Under a small refrigerator, this caster wheel carries 35 kg rolling and 52 kg standing on hard indoor floors, which it should cross quietly. It is 50 mm in diameter and runs between fork legs 24 mm apart. Two plastic bushes go into its bore from either side: each is 13.5 mm across and 9.5 mm long, with a flange 16 mm across and 1.2 mm thick. They must stay put without glue, and the wheel with its bushes should have 0.4 to 1 mm of side float. A brake pad 13 mm wide presses on the tread with up to 230 N and has to sink in by about a millimetre to hold well. 500,000 wheels are made a year.

Quiet running and a tread that gives under the brake pad both point to rubber, and the weight points to a hard one. I mould the wheel in one solid piece from natural rubber of about 90 Shore A, by compression, with the mould parted in the middle of the tread.

It is 22 mm wide, which leaves 1 mm to each leg when centred. The tread is crowned to a 60 mm radius with 3 mm rounded edges, so it swivels without scrubbing on its corners.

The hub is 20.7 mm wide: with two 1.2 mm flanges that makes 23.1 mm, or 0.9 mm of float. Its 12.7 mm bore is 0.8 mm smaller than the bushes, and the squeezed rubber grips them. At 19 mm across, the hub backs the whole flange.

A recess 2.5 mm deep in each side, out to 35.5 mm, saves rubber. Its walls slope so that the mould lets go.

CAD program (FreeCAD, mm):

```python
"""Wheel."""

import math

import FreeCAD as App
import Part
from FreeCAD import Vector

WHEEL_D = 50
FORK_GAP = 24
RECESS_D, TREAD_R, WHEEL_R = 35.5, 3, 0.5
WHEEL_W, TREAD_CROWN_R, RECESS_H, RECESS_SLOPE, HUB_D = 22, 60, 2.5, 1, 19
BUSH_D = 13.5
BUSH_GRIP = 0.8
FLANGE_T = 1.2
WHEEL_FLOAT = 0.9
HUB_W = FORK_GAP - WHEEL_FLOAT - 2 * FLANGE_T


def both_sides(corners):
    """The corners, followed by their mirror images across the x axis."""
    return corners + [Vector(p.x, 0, -p.z) for p in reversed(corners)]


def rounded(before, corner, after, radius):
    """Start, middle and end of the arc that rounds a corner between two straight lines."""
    back = (before - corner).normalize()
    ahead = (after - corner).normalize()
    half = back.getAngle(ahead) / 2
    reach = radius / math.tan(half)
    inward = (back + ahead).normalize()
    return [
        corner + back * reach,
        corner + inward * (radius / math.sin(half) - radius),
        corner + ahead * reach,
    ]


bore, hub, recess, tread, side = (BUSH_D - BUSH_GRIP) / 2, HUB_D / 2, RECESS_D / 2, WHEEL_D / 2, WHEEL_W / 2
floor = side - RECESS_H
shoulder = tread - TREAD_CROWN_R + math.sqrt(TREAD_CROWN_R**2 - side**2)

corners = both_sides([
    Vector(shoulder, 0, side),
    Vector(recess, 0, side),
    Vector(recess - RECESS_SLOPE, 0, floor),
    Vector(hub + RECESS_SLOPE, 0, floor),
    Vector(hub, 0, HUB_W / 2),
    Vector(bore, 0, HUB_W / 2),
])

# The shoulder arc touches the crowned tread and the flat side
angle = math.asin((side - TREAD_R) / (TREAD_CROWN_R - TREAD_R))
center = Vector(
    tread - TREAD_CROWN_R + (TREAD_CROWN_R - TREAD_R) * math.cos(angle), 0, side - TREAD_R
)
upper = [
    center + Vector(math.cos(a), 0, math.sin(a)) * TREAD_R
    for a in (angle, (angle + math.pi / 2) / 2, math.pi / 2)
]
lower = [Vector(p.x, 0, -p.z) for p in reversed(upper)]

arcs = [upper]
for before, corner, after in zip(corners, corners[1:], corners[2:]):
    arcs.append(rounded(before, corner, after, WHEEL_R))
arcs.append(lower)

edges = []
for arc, following in zip(arcs, arcs[1:]):
    edges.append(Part.Arc(*arc).toShape())
    edges.append(Part.LineSegment(arc[2], following[0]).toShape())
edges.append(Part.Arc(*lower).toShape())
edges.append(Part.Arc(lower[2], Vector(tread, 0, 0), upper[0]).toShape())

section = Part.Face(Part.Wire(edges))

result = section.revolve(Vector(0, 0, 0), Vector(0, 0, 1), 360)
Part.show(result)
```
